- Makes a planting clutch let go only with the planting cup at the top.
- Turns with a 30 mm hexagon shaft at up to 81 rpm, clockwise seen from the pin's side. The hexagon seat is 10 mm long.
- A non-turning 8 mm pin, parallel to the shaft at 30 mm radius, is tied to the clutch. Its end waits 0.5 mm off the disc's inner face and moves 11 mm towards it to release.
- With the cup at the top, the pin stands 53° clockwise from a hexagon corner, seen from the pin's side.
- The clutch's dogs overlap by 6.2 mm. The pin must never stop the disc while they still hold.
- A spring in the cable presses the pin with up to about 280 N, and it may rub on the disc for most of a turn.
- Grit and rain. 300 a year.

The pin rubs on the face until it finds its slot, so the disc is cut from 450 HB wear steel. It is 10 mm thick, as long as its seat, and 82 mm across, which leaves 6.5 mm outside the slot and 2.6 mm at the thinnest, where the foot of the ramp widens it at the inner face. That is enough, as the pin pushes round the disc and not outward. The hexagon is finished 0.08 mm small and pressed on.

The slot is 9 mm wide for the 8 mm pin and spans 12° either way, to give the pin time to drop in.

The danger is a pin that enters late, near the slot's end. It would stop the disc while the dogs still drive. That end is therefore a 20° ramp, which pushes a half-entered pin back out against its spring. Only the last 3 mm of the thickness is an upright wall.

To reach that wall the pin must travel 0.5 + 7 = 7.5 mm. By then the dogs, with 6.2 mm of overlap, are 1.3 mm clear.

The part in CadQuery (millimetres):

```python
"""Park disc. Z = 0 is its outer face and the pin comes from +Z; seen from there the disc turns clockwise. A hexagon corner lies on +X."""

import math
import cadquery as cq


def polar(r, angle):
    return r * math.cos(math.radians(angle)), r * math.sin(math.radians(angle))


def meshing(line, teeth_a, turn_a, teeth_b):
    """The turn at which gear b meshes with gear a; line is the bearing of b from a."""
    return (line + 180 + ((line - turn_a) * teeth_a - 180) / teeth_b) % (360 / teeth_b)


HEX_TIGHT = 0.08
SPACING_GEARS = 25, 75  # plants 424 apart; the pairs 32:68, 28:72, 22:78 and 19:81 give 300, 363, 501 and 602
TAKE_OFF_TURN = meshing(103, SPACING_GEARS[0], 0, SPACING_GEARS[1])
PARK_R = 30
PARK_TURN = -50
PARK_SPAN = 12
PARK_PIN = 8
PARK_T = 10
PARK_WALL = 3
PARK_RAMP = 20
PARK_RAMP_W = 12
PARK_RAMP_RUN = (-3, 24)


def park_ramp():
    """The plane of the park disc's ramp: from the top of the slot's wall, X climbs along a chord of the pin's circle."""
    wall = PARK_TURN - TAKE_OFF_TURN + PARK_SPAN + math.degrees((PARK_PIN + 1) / 2 / PARK_R)
    run, rise = polar(1, PARK_RAMP)
    x, y = polar(1, wall + 90 + math.degrees(math.asin((PARK_T - PARK_WALL) * run / rise / 2 / PARK_R)))
    return cq.Plane(
        origin=(*polar(PARK_R, wall), PARK_WALL),
        xDir=(x * run, y * run, rise),
        normal=(-x * rise, -y * rise, run),
    )


def park_blank():
    turn = PARK_TURN - TAKE_OFF_TURN
    start, end = turn - PARK_SPAN, turn + PARK_SPAN
    inner, outer = PARK_R - (PARK_PIN + 1) / 2, PARK_R + (PARK_PIN + 1) / 2
    return (
        cq.Workplane("XY")
        .circle(PARK_R + 11)
        .polygon(6, 2 * (30 - HEX_TIGHT) / math.sqrt(3))
        .moveTo(*polar(outer, start))
        .threePointArc(polar(outer, turn), polar(outer, end))
        .tangentArcPoint(polar(inner, end), relative=False)
        .threePointArc(polar(inner, turn), polar(inner, start))
        .tangentArcPoint(polar(outer, start), relative=False)
        .close()
        .extrude(PARK_T)
    )


ramp = (
    cq.Workplane(park_ramp())
    .center(sum(PARK_RAMP_RUN) / 2, 0)
    .slot2D(PARK_RAMP_RUN[1] - PARK_RAMP_RUN[0] + PARK_RAMP_W, PARK_RAMP_W)
    .extrude(2 * PARK_T)
)

result = park_blank().cut(ramp)
```
